Needle-wound coils must be kept off the rear end of a stator stack and joined to a ring-shaped circuit board. One part does both. Heights are from the stack's rear face.

- Stack: bore 30 mm, twelve teeth 3.6 wide at 15° + 30°k, tooth roots 24.5 from the axis, six holes of 1.5 on a 51 mm circle at 15° + 60°k
- Coils: 0.6 mm wire between radii 17 and 24.1, building up 3.5 mm
- Twelve terminal pins, 0.8 × 7.5 mm, at radius 25.6 and 60°k ± 21°; the winder wraps wire ends on them
- Board: 1.6 thick, near face at 7.5, pin holes 1.1, three edge notches 3.6 wide at 60°, 180° and 300°, open from radius 25.5
- An insulating film of 53.5 mm inside diameter surrounds it
- Winding up to 127 °C, flame-retardant, 50,000 a year

Twelve pins have to stand firm while wire is wrapped on them, so the part is moulded round them in PBT with 30 % glass, in a flame-retardant V0 grade, since the plain one burns. They sit 3.5 mm deep. The 4 mm outside spans 1.2 mm of wrapping room, the board's 1.6, and 1.2 for solder.

A 6.3 mm wall behind the coils stands higher than their ends at 2.4 + 3.5 = 5.9 mm. Each tooth gets a bridge 2.4 mm high with edges of R0.6, which spare the enamel. A post between radii 15.2 and 16.9 keeps the coil out of the bore.

Six tapered pegs, 1.4 mm at the root, find the stack's holes. Three lugs carry the board on steps 5 mm wide, and their 3 mm tongues enter its notches and clock it.

The rim is 53.4 mm across, only 0.05 from the film. The gate therefore sits on a flat 0.4 mm deep, where its stub stays clear.

The model, in build123d:

```python
"""Terminal insulator. The rear end insulator, below z = 0, moulded round the terminal pins, with three tapered lugs whose steps carry the ring board."""

from math import cos, radians, sin
from build123d import *

GATE_FLAT = 0.4  # on mouldings that lie close in a bore, so that the stub of the gate stays clear
SLOTS = 12
STATOR_BORE = 30
TOOTH_W = 3.6
TOOTH_ROOT = 24.5
PEG_CIRCLE, PEG_HOLE = 51, 1.5
INSULATOR_D, INSULATOR_H, BRIDGE_H, BRIDGE_R = 53.4, 6.3, 2.4, 0.6
COIL_FROM = 17
PAIR_TURN = 2 * 360 / SLOTS
PIN_CIRCLE = 51.2
PIN_TURN = 21
PIN_D = 0.8
PIN_DEPTH = 3.5
BOARD_T = 1.6
BOARD_LIFT = 1.2
LUG_TURNS, LUG_W, LUG_AT = (60, 180, 300), 3, 25.6  # the lugs that seat and clock the ring board
CUT, FLIP = Mode.SUBTRACT, Rot(180, 0, 0)
UP, DOWN = (Align.CENTER, Align.CENTER, Align.MIN), (Align.CENTER, Align.CENTER, Align.MAX)


def polar(radius, angle):
    return radius * cos(radians(angle)), radius * sin(radians(angle))


def circle_of(diameter, count, start=0):
    return [polar(diameter / 2, start + k * 360 / count) for k in range(count)]


def rounded(corners):
    """A polygon of (x, y) or (x, y, corner radius)."""
    with BuildSketch() as sketch:
        Polygon(*[c[:2] for c in corners], align=None)
        for x, y, radius in (c for c in corners if len(c) == 3):
            fillet(sketch.vertices().sort_by_distance((x, y, 0))[0], radius)
    face = sketch.face()
    return face if face.normal_at().Z > 0 else -face


def make_end_insulator():
    """Lies on the stack at z = 0: a wall behind the coils, a bridge over each tooth, and a post that keeps the coil out of the bore."""
    inner, post = STATOR_BORE / 2 + 0.2, COIL_FROM - 0.1
    with BuildPart() as insulator:
        Cone(INSULATOR_D / 2, INSULATOR_D / 2 - 0.06, INSULATOR_H, align=UP)
        with BuildSketch():
            RegularPolygon(TOOTH_ROOT, SLOTS, major_radius=False)
        extrude(amount=INSULATOR_H, taper=-0.6, mode=CUT)
        with BuildPart(mode=Mode.PRIVATE) as bridge:
            extrude(Plane.YZ.offset(inner + 1) * rounded([(-TOOTH_W / 2, 0), (TOOTH_W / 2, 0), (TOOTH_W / 2, BRIDGE_H, BRIDGE_R), (-TOOTH_W / 2, BRIDGE_H, BRIDGE_R)]), amount=TOOTH_ROOT - inner - 0.5)
            with BuildSketch():
                with Locations(((inner + post) / 2, 0)):
                    Rectangle(post - inner, TOOTH_W)
            extrude(amount=INSULATOR_H - 0.5, taper=1)
        with PolarLocations(0, SLOTS, 180 / SLOTS):
            add(bridge.part)
        with Locations(*circle_of(PEG_CIRCLE, 6, 180 / SLOTS)):
            Cone(PEG_HOLE / 2 - 0.2, PEG_HOLE / 2 - 0.05, 2, align=DOWN)
    return insulator.part


PIN_PLACES = [polar(PIN_CIRCLE / 2, k * PAIR_TURN + side * PIN_TURN) for k in range(SLOTS // 2) for side in (-1, 1)]

seat, rim, flat = -INSULATOR_H - BOARD_LIFT, INSULATOR_D / 2 - 0.15, INSULATOR_D / 2 - GATE_FLAT
with BuildPart() as insulator:
    add(Rot(0, 0, 360 / SLOTS) * FLIP * make_end_insulator())
    # the flat for the gate
    extrude(Plane.XZ * rounded([(flat, 0), (flat - 0.06, -INSULATOR_H), (flat + 1, -INSULATOR_H), (flat + 1, 0)]), amount=INSULATOR_D / 2, both=True, mode=CUT)
    for turn in LUG_TURNS:
        with BuildSketch(Plane.XY.offset(-INSULATOR_H)):
            with Locations(Rot(0, 0, turn) * Pos((LUG_AT + rim) / 2, 0)):
                Rectangle(rim - LUG_AT, LUG_W + 2)
        extrude(amount=-BOARD_LIFT)
        with BuildSketch(Plane.XY.offset(seat)):
            with Locations(Rot(0, 0, turn) * Pos((LUG_AT + rim) / 2, 0)):
                Rectangle(rim - LUG_AT, LUG_W)
        extrude(amount=-BOARD_T - 1.4, taper=2)
    with Locations(*[(x, y, -INSULATOR_H) for x, y in PIN_PLACES]):
        Cylinder(PIN_D / 2, PIN_DEPTH, align=UP, mode=CUT)

result = insulator.part
```
